In the side truss of a machine body, a diagonal runs from a vertical post down to a horizontal sill. Taking the corner where the post's side meets the sill's top as datum, its axis meets the post 867 mm up and the sill 998 mm out, a slope of 41°. Post and sill are 50 mm square. A flat door lies against the outer side and is held by M8 screws on the diagonal's axis, 25, 439 and 567 mm out from the post. The worst load is 4.9 kN, push or pull, when a carriage strikes its stop. Half of the 160 needed a year lean left and half lean right.

A push of 4.9 kN over 1.3 m raises buckling first. Square S235 tube, 50 x 50 x 4 mm, has an Euler load of π² x 210,000 x 248,000/1,322² = 294 kN, so it has ample reserve and sits flush with post and sill.

I saw the ends at 41° and 49° from square, which leaves 1,322 mm along the axis. The three seats for M8 rivet nuts are 33, 582 and 751 mm from the upper end. They go through both the front and the back wall, so one piece serves either hand when turned over, and there is only one item to stock. Nuts are set on the outer side only. Both ends are closed by welding, so a 6 mm vent at mid-length lets the air out.

CAD program (OpenSCAD, mm):

```openscad
// Brace. Runs along z from the king post to the sill; the origin is where its axis meets the post's side. Drilled in both walls, so that it serves either hand.
// In BRACE_FOOT, BRACE_SCREWS_X and on_brace, x counts from the post's middle and y from the sill's underside.

$fn = 96;

TUBE = 50;
TUBE_R = 6;
TUBE_WALL = 4;
VENT_D = 6;
BRACE_ANGLE = 41;
BRACE_FOOT = [1055, 22];
SLOPE = tan(BRACE_ANGLE);

// The point at x of the brace's axis.
function on_brace(x) = [x, BRACE_FOOT[1] + (BRACE_FOOT[0] - x) * SLOPE];

BRACE_L = (on_brace(TUBE / 2)[1] - TUBE) / sin(BRACE_ANGLE);
BRACE_SCREWS_X = [50, 464, 592];
NUT_D = 11;
NUT_HEAD_D = 12;
eps = 0.01;

module oblong(w, h, radius) {
    offset(r = radius)
        square([w - 2 * radius, h - 2 * radius], center = true);
}

module tube() {
    translate([0, 0, -TUBE])
        linear_extrude(BRACE_L + 2 * TUBE)
            difference() {
                oblong(TUBE, TUBE, TUBE_R);
                oblong(TUBE - 2 * TUBE_WALL, TUBE - 2 * TUBE_WALL, TUBE_R - TUBE_WALL);
            }
}

// The brace's side view, with its mitred ends.
module mitres() {
    rotate([90, 0, 0])
        linear_extrude(2 * TUBE, center = true)
            polygon([
                [-TUBE, TUBE * SLOPE],
                [TUBE, -TUBE * SLOPE],
                [TUBE, BRACE_L + TUBE / SLOPE],
                [-TUBE, BRACE_L - TUBE / SLOPE]
            ]);
}

// A countersunk hole through one wall, down from z = 0.
module nut_seat() {
    translate([0, 0, -TUBE_WALL - eps])
        cylinder(d = NUT_D, h = TUBE_WALL + 2 * eps);
    translate([0, 0, -NUT_HEAD_D / 2])
        cylinder(r1 = 0, r2 = NUT_HEAD_D / 2 + eps, h = NUT_HEAD_D / 2 + eps);
}

difference() {
    intersection() {
        tube();
        mitres();
    }

    translate([-TUBE / 2 - eps, 0, BRACE_L / 2])
        rotate([0, 90, 0])
            cylinder(d = VENT_D, h = TUBE_WALL + 2 * eps);

    for (side = [-1, 1], x = BRACE_SCREWS_X)
        translate([0, side * TUBE / 2, (x - TUBE / 2) / cos(BRACE_ANGLE)])
            rotate([-90 * side, 0, 0])
                nut_seat();
}
```
